We need the strip that carries rail, rack and guard bar along the head half of a positioner's bed, on its rack side. It spans 2640 mm, between a neighbouring strip and the headstock's pad.

Datum: the middle of the box beam below, positive toward the bed's centre.

- Beam: 100 mm wide, 10 mm wall, straight only to 2 mm. The strip lies on it in 5 mm of epoxy.
- Rail: 28 mm wide, centred at +10, M8 screws every 80 mm.
- Guard bar: 20 mm wide, centred at +57, M6 screws every 440 mm.
- Rack: 29 mm wide, from +74 to its tooth tips at +103, M8 screws every 125 mm. It comes over from the neighbouring strip and ends 1170 mm along this one.
- Cover brackets bolt to the outer edge every 1000 mm, each with two M6, 56 mm apart.

A guide block presses down with 18.6 kN or pulls up with 11 kN. The rack takes 10 kN lengthwise. The three seats must be level and parallel. Our mill travels 3 m. 60 a year.

Rail, bar and rack stay parallel if one set-up cuts all their seats. I take S235 flat bar, 160 × 20 mm, and mill three seats 3 mm deep to one level. At 2640 mm it fits the mill in one piece.

Each seat has a shoulder to push its part against. The rail groove is 32 mm wide for a 28 mm rail, and the bar's is 24 for 20, so each part goes in freely and is then pressed to one side. The rack's seat is open toward the teeth.

Fourteen M10 screws hold the strip to the beam. Their heads stand on 6 mm of steel and end 16 mm up, 1 mm below the rail's seat, so the rail can pass over the inner row. They sit midway between rail screws.

Beside each M10 is an M8 thread for a jack screw, which levels the strip while the epoxy hardens.

CAD program (CadQuery, mm):

```python
"""Head rack seat.

y = 0 is the middle of the bed; the beam's middle, from which the brief measures, lies at y = -310, and +y points toward the bed's centre.
x runs from the bed's tail end, so the strip lies from 2920 to 5560; z = 0 is its underside.
"""

import cadquery as cq

PITCH = {4: 0.7, 5: 0.8, 6: 1, 8: 1.25, 10: 1.5, 12: 1.75, 16: 2}
CORE = {4: 3.3, 5: 4.2, 6: 5, 8: 6.8, 10: 8.5, 12: 10.2, 16: 14}
CLEAR = {4: 4.5, 5: 5.5, 6: 6.6, 8: 9, 10: 11, 12: 13.5, 16: 17.5}
COUNTERBORE = {6: (11, 7), 8: (15, 9), 10: (18, 11), 12: (20, 13), 16: (26, 17)}  # diameter, depth


def grid(xs, ys):
    return [(x, y) for x in xs for y in ys]


BEAM_Y = 310
SEAT_IN, SEAT_W, SEAT_L, SEAT_T = 207, 160, 5560, 20
SEAT_JOINT = 2920  # each strip is in two lengths, for the travel of the portal machine; rails and bars bridge the joint
SEAT_SCREW_XS = [SEAT_JOINT + 80 + 400 * k for k in range(7)]
SEAT_SCREW_Y, SEAT_SCREW_FLOOR, SEAT_JACK = 25, 6, (30, 31)  # from the beam's middle; steel under a head; a jack screw's place beside them
SHOULDER_H, RAIL_ROOM = 3, 4  # rails, rack and bars lie against milled shoulders; a groove is that much wider than what lies in it
SEAT_OUT = SEAT_IN + SEAT_W
BAR_Y = 253
BAR_W = 20
RAIL_X = 20
RAIL_L = 2760
RAIL_Y = 300
RAIL_W = 28
RAIL_PITCH = 80
RAIL_HOLES = [20 + RAIL_PITCH * k for k in range(35)]
RAIL_XS = [RAIL_X + RAIL_L * k + x for k in range(2) for x in RAIL_HOLES]
BAR_XS = [RAIL_X + RAIL_L * k + 60 + 440 * n for k in range(2) for n in range(7)]
RACK_MODULE = 3
RACK_SIDE = 29
RACK_XS, RACK_SCREW_Y = [250 + 125 * k for k in range(31)], -227
COVER_L = 1000
COVER_COUNT = 5
BRACKET_SCREWS = (-28, 28)
TRAVEL_AT = (505, -150)
TRAVEL_TEETH = 40
RACK_LINE = TRAVEL_AT[1] - RACK_MODULE * TRAVEL_TEETH / 2

STRIP_SCREWS = grid(SEAT_SCREW_XS, (-BEAM_Y - SEAT_SCREW_Y, -BEAM_Y + SEAT_SCREW_Y))
STRIP_JACKS = grid([x + SEAT_JACK[0] for x in SEAT_SCREW_XS], (-BEAM_Y - SEAT_JACK[1], -BEAM_Y + SEAT_JACK[1]))
RAIL_GROOVE = (-RAIL_Y - RAIL_W / 2 - RAIL_ROOM, -RAIL_Y + RAIL_W / 2)
BAR_GROOVE = (-BAR_Y - BAR_W / 2 - RAIL_ROOM, -BAR_Y + BAR_W / 2)
RACK_EDGE = RACK_LINE + RACK_MODULE - RACK_SIDE


def on_strip(places):
    return [at for at in places if SEAT_JOINT < at[0] < SEAT_L]


def make_head_rack_seat():
    """The seats of rail, rack and bar are milled in one set-up, to one level."""
    length = SEAT_L - SEAT_JOINT
    top = cq.Workplane("XY", origin=(0, 0, SEAT_T))
    edge = cq.Workplane("XZ", origin=(0, -SEAT_OUT, SEAT_T / 2))

    strip = cq.Workplane("XY", origin=(SEAT_JOINT, -SEAT_OUT, 0)).box(length, SEAT_W, SEAT_T, centered=False)
    for low, high in (RAIL_GROOVE, BAR_GROOVE, (RACK_EDGE, -SEAT_IN)):
        groove = cq.Workplane("XY", origin=(SEAT_JOINT, low, SEAT_T - SHOULDER_H)).box(
            length, high - low, SHOULDER_H, centered=False
        )
        strip = strip.cut(groove)

    # For the screws that hold a seat strip down.
    strip = (
        strip.copyWorkplane(top)
        .pushPoints(STRIP_SCREWS)
        .cboreHole(CLEAR[10], COUNTERBORE[10][0], SEAT_T - SEAT_SCREW_FLOOR)
    )

    # Tapped holes of a seat strip.
    rail_screws = on_strip(grid(RAIL_XS, [-RAIL_Y]))
    rack_screws = on_strip(grid(RACK_XS, [RACK_SCREW_Y]))
    bar_screws = on_strip(grid(BAR_XS, [-BAR_Y]))
    strip = strip.copyWorkplane(top).pushPoints(rail_screws + rack_screws + STRIP_JACKS).hole(8)
    strip = strip.copyWorkplane(top).pushPoints(bar_screws).hole(6)

    brackets = on_strip([(COVER_L * k + x, 0) for k in range(1, COVER_COUNT + 1) for x in BRACKET_SCREWS])
    strip = strip.copyWorkplane(edge).pushPoints(brackets).hole(6, 14)
    strip = strip.copyWorkplane(edge).pushPoints(brackets).hole(CORE[6], 14 + 3 * PITCH[6])
    return strip


result = make_head_rack_seat()
```
